The last joint of a robot finger bends through a pair of equal bevel gears at right angles, and this is the driven one. Its pinion has 16 teeth of module 0.6, 20 degree pressure angle, and the pair should run with 0.05 mm backlash on dry lubricant. Along the gear's axis from the point where the two axes meet, the finger's fork begins at 3.3 mm, with a step 0.8 mm deep whose flat lies 2.62 mm from the axis. A collar on the 3.99 mm shaft stops against the gear at 5.5 mm. The joint swings 90 degrees each way and sees 0.21 N m at peak. Play between gear, shaft and fork is not allowed. Thirty are needed a year.

At the 4.2 mm mean radius 0.21 N m is 50 N on the teeth, and about 170 MPa at the root of a tooth only 1.7 mm long. Strength is no problem, but dry running wears soft flanks, so the gear is 16MnCr5, turned, form-cut, case-hardened and lapped with its own pinion.

It fills the 2.2 mm between fork and collar. The bore is 3.97 mm, pressed onto the shaft with 0.02 mm of interference, and ground after hardening together with the back face, which sets the mesh.

A flat 2.6 mm from the axis is milled 0.9 mm deep into the small end, and the fork's step keys into it. The flat faces away from the pinion. With 90 degrees of swing each way, the teeth it shortens never come into mesh. It leaves 0.6 mm of metal over the bore. The fork's step stands 0.02 mm clear of the flat, so it only sets the angle, and the press fit has to carry the whole torque. It can: reckoned as a ring just 5.2 mm across, on a steel shaft with a 2.5 mm bore, the gear grips with about 160 MPa. Over the 1.9 mm behind the lead-in, with friction of 0.1, that holds 0.75 N m, over three times the peak.

The part in CadQuery (millimetres):

```python
"""Tip gear."""

from math import acos, cos, pi, radians, sin, sqrt, tan
import cadquery as cq

LEAD_IN = 0.3
TIGHT = 0.02
SLIDE = 0.01  # play of a bearing ring in its seat and on its journal, and of a pinion on its shaft
SHAFT_D = 4
JOURNAL = SHAFT_D - SLIDE
PRESS_BORE = JOURNAL - TIGHT  # gear and fork are pressed on, so that they have no play; each fit bears over twice the peak torque
KEY_FLAT, KEY_DEPTH, KEY_RELIEF = 2.6, 0.8, 0.1  # a step in the fork's neck keys into a flat on the gear's toe, where no tooth meshes
TEETH, PRESSURE, ADDENDUM, DEDENDUM, BACKLASH = 16, 20, 1, 1.2, 0.05  # the lapped teeth run on dry lubricant
MODULE, TOE, HUB_D = 0.6, 3.3, 8.2
PITCH_R = MODULE * TEETH / 2
BACK = 2 * PITCH_R - HUB_D / 2


def on_back_cone(height):
    """(radius, z) of the point on a mitre gear's heel that lies so many modules above the pitch cone."""
    step = height * MODULE / sqrt(2)
    return PITCH_R + step, PITCH_R - step


def toe_scale():
    return TOE / on_back_cone(ADDENDUM)[1]


def flank(height):
    """The point of a tooth gap's flank on the heel at that height: the involute of the back cone's spur gear, wrapped round the cone."""
    pitch_r, alpha = PITCH_R * sqrt(2), radians(PRESSURE)
    roll = acos(min(pitch_r * cos(alpha) / (pitch_r + height * MODULE), 1))
    angle = (pi * MODULE + BACKLASH) / (4 * PITCH_R) + sqrt(2) * (tan(roll) - roll - tan(alpha) + alpha)
    r, z = on_back_cone(height)
    return cq.Vector(r * cos(angle), r * sin(angle), z)


def tooth_gap():
    """One gap, centred on +X; all its lines run to the cone centre."""
    sections = []
    for reach in (0.5, 1.15):
        plane = cq.Plane(origin=(reach * PITCH_R, 0, reach * PITCH_R), xDir=(1, 0, -1), normal=(1, 0, 1))
        rays = [flank(h) for h in (-DEDENDUM, -0.7, 0.3, ADDENDUM + 0.2)]
        root, foot, middle, crest = (plane.toLocalCoords(p * (2 * reach * PITCH_R / (p.x + p.z))) for p in rays)
        section = (
            cq.Workplane(plane)
            .moveTo(foot.x, -foot.y)
            .lineTo(root.x, -root.y)
            .lineTo(root.x, root.y)
            .lineTo(foot.x, foot.y)
            .threePointArc((middle.x, middle.y), (crest.x, crest.y))
            .lineTo(crest.x, -crest.y)
            .threePointArc((middle.x, -middle.y), (foot.x, -foot.y))
            .close()
        )
        sections.append(section.val())
    return cq.Workplane(obj=cq.Solid.makeLoft(sections, True))


def cone_profile():
    """Toe, crest and back of the toothed cone."""
    r, z = on_back_cone(ADDENDUM)
    return [(r * toe_scale(), TOE), (r, z), (HUB_D / 2, BACK)]


part = (
    cq.Workplane("XZ")
    .polyline([(0, TOE), *cone_profile(), (0, BACK)])
    .close()
    .revolve(360, (0, 0), (0, 1))
)

gap = tooth_gap()
for i in range(TEETH):
    part = part.cut(gap.rotate((0, 0, 0), (0, 0, 1), i * 360 / TEETH))

part = part.faces(">Z").workplane().cskHole(PRESS_BORE, PRESS_BORE + 2 * LEAD_IN, 90)

key = cq.Workplane(origin=(KEY_FLAT, 0, KEY_DEPTH + KEY_RELIEF)).box(
    HUB_D, 2 * HUB_D, TOE, centered=(False, True, False)
)

result = part.cut(key)
```
